Wanted: the worm that tilts the head of a measuring instrument and holds it there without current. It drives a bronze wheel of module 0.4 with 90 teeth, 6 mm wide, at 22 mm between the axes. Positions count along the worm from the wheel's axis. A stepper motor's flange face lies at -21 mm, behind a 3 mm wall; its plain 4 mm shaft reaches to -6 mm. At the far end a 4 x 9 x 4 bearing sits from 12 to 16 mm. The wheel turns at 45°/s, and its clutch slips at 0.1 N m. The mesh is greased and enclosed. 2,000 pieces a year are needed.

Holding without current decides the thread. One start of module 0.4 on an 8 mm pitch diameter has a lead angle of 2.9°, so the wheel can't drive it while friction is above 0.05. The ratio is 90, and 45°/s means 675 rpm.

The wheel's teeth reach into the worm over ±5.4 mm, so the thread runs from -5.5 to 5.5 mm. A 3 mm relief behind it gives the tool room to run out.

The piece is turned from stainless steel 303, which runs well on bronze. Worm, hub and journal are one part, so they share one axis:

- The hub starts at -17.5 mm, 0.5 mm clear of the wall. Its 4 mm bore takes the motor's shaft, with 0.7 mm left at the end. An M2.5 set screw holds it.
- A 5.2 mm neck leads to the 4 mm journal, and its shoulder seats the bearing.

The load is small: 0.1 N m at 18 mm radius is 5.6 N of thrust.

CAD program (CadQuery, mm):

```python
"""Tilt worm."""

import math
import cadquery as cq

TILT = dict(module=0.4, worm=8, thread=5.5, set=2.5, shaft=4, out=15, face=21, far=12)
WORM_BEARING = (4, 9, 4)
CARRIER_WALL = 3
BACKLASH = 0.015


def tan(degrees):
    return math.tan(math.radians(degrees))


def chamfered(points):
    """The corners of a closed outline; a third number is the chamfer of that corner."""
    out = []
    for before, here, after in zip([points[-1], *points], points, [*points[1:], points[0]]):
        p = cq.Vector(*here[:2])
        out += [(p + (cq.Vector(*q[:2]) - p).normalized() * here[2]).toTuple()[:2] for q in (before, after)] if len(here) > 2 else [here]
    return out


def turn(points):
    """Revolves the half section (r, z) about Z."""
    return cq.Workplane("XZ").polyline(chamfered(points)).close().revolve(360, (0, 0), (0, 1))


def worm_blank(drive):
    m, reach, far = drive["module"], drive["thread"], drive["far"]
    tip, neck, start, floor = drive["worm"] / 2 + m, drive["worm"] / 2 - 1.25 * m - 0.15, CARRIER_WALL + 0.5 - drive["face"], drive["out"] - drive["face"] + 0.7
    journal, bore = WORM_BEARING[0] / 2, drive["shaft"] / 2
    return [(bore, start, 0.3), (tip, start, 0.3), (tip, -reach - 3), (neck, -reach - 3), (neck, -reach), (tip, -reach), (tip, reach), (journal + 0.6, reach), (journal + 0.6, far), (journal, far), (journal, far + WORM_BEARING[2], 0.3),
            (0, far + WORM_BEARING[2]), (0, floor), (bore, floor)]


def worm_taps(drive):
    hub = drive["worm"] / 2 + drive["module"]
    depth = hub - drive["shaft"] / 2 + 0.5
    mouth = (0, hub + 0.2, CARRIER_WALL + 4.5 - drive["face"])
    return cq.Workplane("XZ", origin=mouth).circle(drive["set"] / 2).extrude(depth + 0.4)


def worm_groove(drive):
    """Half its width at the root, and the root's radius."""
    m = drive["module"]
    return math.pi * m / 4 - 1.25 * m * tan(20) + BACKLASH / 2, drive["worm"] / 2 - 1.25 * m


drive = TILT

lead, (half, root), deep = math.pi * drive["module"], worm_groove(drive), 2.25 * drive["module"] + 0.1
section = [(root, -half), (root + deep, -half - deep * tan(20)), (root + deep, half + deep * tan(20)), (root, half)]
helix = cq.Wire.makeHelix(lead, lead, drive["worm"] / 2)
one_turn = cq.Workplane("XZ").polyline(section).close().sweep(helix, isFrenet=True, transition="transformed", clean=False)
turns = math.ceil(drive["thread"] / lead + 0.3)

part = turn(worm_blank(drive))
for k in range(-turns, turns):
    part = part.cut(one_turn.translate((0, 0, k * lead)), clean=False)

result = part.cut(worm_taps(drive))
```
